- Quantity: 2,000 a year, in lots of a few hundred.
- Job: clamp a CF40 vacuum joint while letting its bolt holes turn to any angle. It sees room air only.
- Datum: the mating face; depths run back from it.
- Opposite flange: 70 mm outside, six 6.7 mm holes on a 58.7 mm circle. Nominal thickness must be 12.7 to 13 mm.
- Gasket: 48.15 mm across, located by a 48.3 mm wall. Clamped, it stands 1 mm deep, and helium must still reach the space behind it.
- Sealing insert: 48.2 mm js8 across from 1.8 to 4.4 mm deep, tapering to 46.4 mm at its flat back, 7.6 mm deep. The back must be located within 0.025 mm.
- Tube behind the insert: 41 mm outside; this part slides on over it.
- Load: six M6 bolts, heads 10 mm across, push 40 kN in total into the insert's back.
- Temperature: -200 to 450 °C.

Two diameters shape the inside: a 48.3 mm H8 recess centres gasket and insert, and a 42 mm bore behind it passes the tube. The step between them is a rib that presses on the insert.

With 12.7 mm overall and the seat at 7.6 mm, the rib is 5.1 mm thick. Its load acts 1.9 mm from the recess wall, giving 40,000 / (π × 48.3) × 1.9 × 6 / 5.1² = 116 MPa. 304L yields at about 200 MPa cold, so the rib holds while the bolts are tightened. At 450 °C it yields at only about 90 MPa, so the rib will take a set in the first bake. The set stays small, as the load comes from about 0.04 mm of bolt stretch and eases as the rib gives. 304L can therefore stay, but the user must tighten the bolts again, cold, after the first bake and repeat the leak test. At the hole edges the ring probably takes a small local set on first tightening.

The ring is turned from hollow bar. Mating face, recess and seat are cut in one chucking, which holds the seat depth to ±0.025 mm. Holes and slots are then milled.

Two slots, 2 mm wide and 1.5 mm deep, cross the face midway between holes and open 0.5 mm behind the gasket. The recess mouth is broken by only 0.1 mm, to keep a straight wall round a new gasket.

CAD program (CadQuery, mm):

```python
"""Bolt ring."""

import cadquery as cq

EDGE_BREAK = 0.3
RING_D = 70
RING_T = 12.7
BOLTS = 6
BOLT_CIRCLE = 58.7
BOLT_HOLE = 6.7  # clears M6
RIB_BORE = 42
RIB_CHAMFER = 1  # on the back, round the tube
RIM_CHAMFER = 0.5
GROOVE_Z = RING_T / 2
GROOVE_W = 1.2  # a 90 degree vee round the rim
GROOVE_ROOT = 0.3
RECESS_D = 48.3  # centres gasket and insert
RECESS_BREAK = 0.1  # small, to leave a straight wall round a new gasket
SEAT_Z = 7.6  # the rib bears on the insert here
SEAT_FILLET = 0.3  # cleared by the insert's cone
SEAT_BREAK = 0.3  # leads the rib over the tube's end
SLOT_W = 2  # two leak-test slots, each midway between two holes
SLOT_DEPTH = 1.5  # opens behind the clamped gasket, which stands 1 into the recess


def corner(r, z):
    """Selects the corner of a half section at the given (radius, height)."""
    return cq.selectors.NearestToPointSelector((r, z, 0))


rim, recess, rib, vee = RING_D / 2, RECESS_D / 2, RIB_BORE / 2, GROOVE_W / 2
section = (
    cq.Sketch()
    .polygon([
        (recess + RECESS_BREAK, 0),
        (rim - RIM_CHAMFER, 0), (rim, RIM_CHAMFER),
        (rim, GROOVE_Z - vee), (rim - vee, GROOVE_Z), (rim, GROOVE_Z + vee),
        (rim, RING_T - RIM_CHAMFER), (rim - RIM_CHAMFER, RING_T),
        (rib + RIB_CHAMFER, RING_T), (rib, RING_T - RIB_CHAMFER),
        (rib, SEAT_Z + SEAT_BREAK), (rib + SEAT_BREAK, SEAT_Z),
        (recess, SEAT_Z),
        (recess, RECESS_BREAK),
        (recess + RECESS_BREAK, 0),
    ])
    .vertices(corner(rim - vee, GROOVE_Z)).fillet(GROOVE_ROOT)
    .reset()
    .vertices(corner(recess, SEAT_Z)).fillet(SEAT_FILLET)
    .reset()
)
ring = cq.Workplane("XZ").placeSketch(section).revolve(360, (0, 0, 0), (0, 1, 0))

holes = (
    cq.Workplane("XY")
    .polarArray(BOLT_CIRCLE / 2, 0, 360, BOLTS)
    .circle(BOLT_HOLE / 2)
    .extrude(RING_T)
)
ring = (
    ring.cut(holes)
    .edges("%CIRCLE")
    .filter(lambda e: abs(e.radius() - BOLT_HOLE / 2) < 1e-4)
    .chamfer(EDGE_BREAK)
)

slots = cq.Workplane("XY").rect(SLOT_W, 2 * RING_D).extrude(SLOT_DEPTH)
result = ring.cut(slots)
```
